Halfway down each landing leg of a drone, a level brace must be joined to the leg so that the feet do not splay. Taking the crossing of the two axes as datum, the leg is a 25 mm tube leaning 23° from upright with its foot outboard, the brace is a 16 mm tube running inboard from 18.5 mm off the datum, and both lie in one vertical plane. The leg has a 4.5 mm cross hole 24 mm up its axis from the datum, square to that plane, and the brace an upright one 36 mm out. A 2 g landing pulls the brace with up to 255 N. Mud, spray and sunlight are normal, and 400 joints a year are wanted.

Two sockets meet at an odd angle here, which would need awkward cores in a mould and two set-ups on a mill. Printing in PA12 powder makes the joint in one piece, without a tool.

The leg sleeve is 32 mm across and 68 mm long, enough to hold the angle, and slides on with 0.3 mm of play. The brace socket is 23 mm across and reaches 50 mm out, so it grips 31.5 mm of tube. Both have walls of about 3.4 mm, but the blind end of the brace's bore cuts into the leg sleeve, and at its top only 0.7 mm is left between the two bores. A pull on the brace bears on the sleeve's outboard side, not there.

An M4 bolt carries the brace's load, so the fit needn't be tight. On the leg the sleeve itself bears on the tube, and a second M4 bolt takes the 100 N (255 N × sin 23°) that would slide it up the leg. Small 10 mm bosses give the heads and nuts flat seats on the round sleeves. At 255 N the brace bolt presses the nylon with about 8 MPa. A 0.8 mm lead-in helps the brace enter.

The shape is symmetrical about the plane of the two tubes, so the same piece fits left and right corners.

CAD program (CadQuery, mm):

```python
"""Leg tee."""

import math
import cadquery as cq

CLEAR = {3: 3.4, 4: 4.5, 5: 5.5, 6: 6.6, 8: 9}
LEG_LEAN = 23
LEG_D = 25
BRACE_D = 16
BRACE_SOCKET = 23
BRACE_GAP = 18
BRACE_BOLT = 36
TEE_D, TEE_HALF, TEE_BOLT, TEE_REACH = 32, 34, 24, 50

lean = math.radians(LEG_LEAN)
DOWN_LEG = cq.Plane(
    origin=(0, 0, 0), xDir=(0, 1, 0), normal=(math.sin(lean), 0, -math.cos(lean))
)  # z runs down the leg


def make_leg_tee():
    bolt = (-TEE_BOLT * math.sin(lean), 0, TEE_BOLT * math.cos(lean))
    leg_bolt = cq.Workplane("XZ", origin=bolt)
    brace_bolt = cq.Workplane("XY", origin=(-BRACE_BOLT, 0, 0))

    # sockets and bolt bosses
    tee = cq.Workplane(DOWN_LEG).circle(TEE_D / 2).extrude(TEE_HALF, both=True)
    tee = tee.union(cq.Workplane("YZ").circle(BRACE_SOCKET / 2).extrude(-TEE_REACH))
    tee = tee.union(leg_bolt.circle(10 / 2).extrude(TEE_D / 2 + 1, both=True))
    tee = tee.union(brace_bolt.circle(10 / 2).extrude(BRACE_SOCKET / 2 + 0.5, both=True))

    # bores for the leg and the brace
    tee = tee.cut(cq.Workplane(DOWN_LEG).circle((LEG_D + 0.3) / 2).extrude(50, both=True))
    tee = tee.cut(
        cq.Workplane("YZ", origin=(-TEE_REACH, 0, 0))
        .circle((BRACE_D + 0.3) / 2)
        .extrude(TEE_REACH - BRACE_GAP)
    )
    # The chamfer at the mouth of the brace bore
    tee = tee.faces("<X").edges(cq.selectors.RadiusNthSelector(0)).chamfer(0.8)

    # bolt holes
    tee = tee.cut(leg_bolt.circle(CLEAR[4] / 2).extrude(20, both=True))
    tee = tee.cut(brace_bolt.circle(CLEAR[4] / 2).extrude(20, both=True))
    return tee


result = make_leg_tee()
```
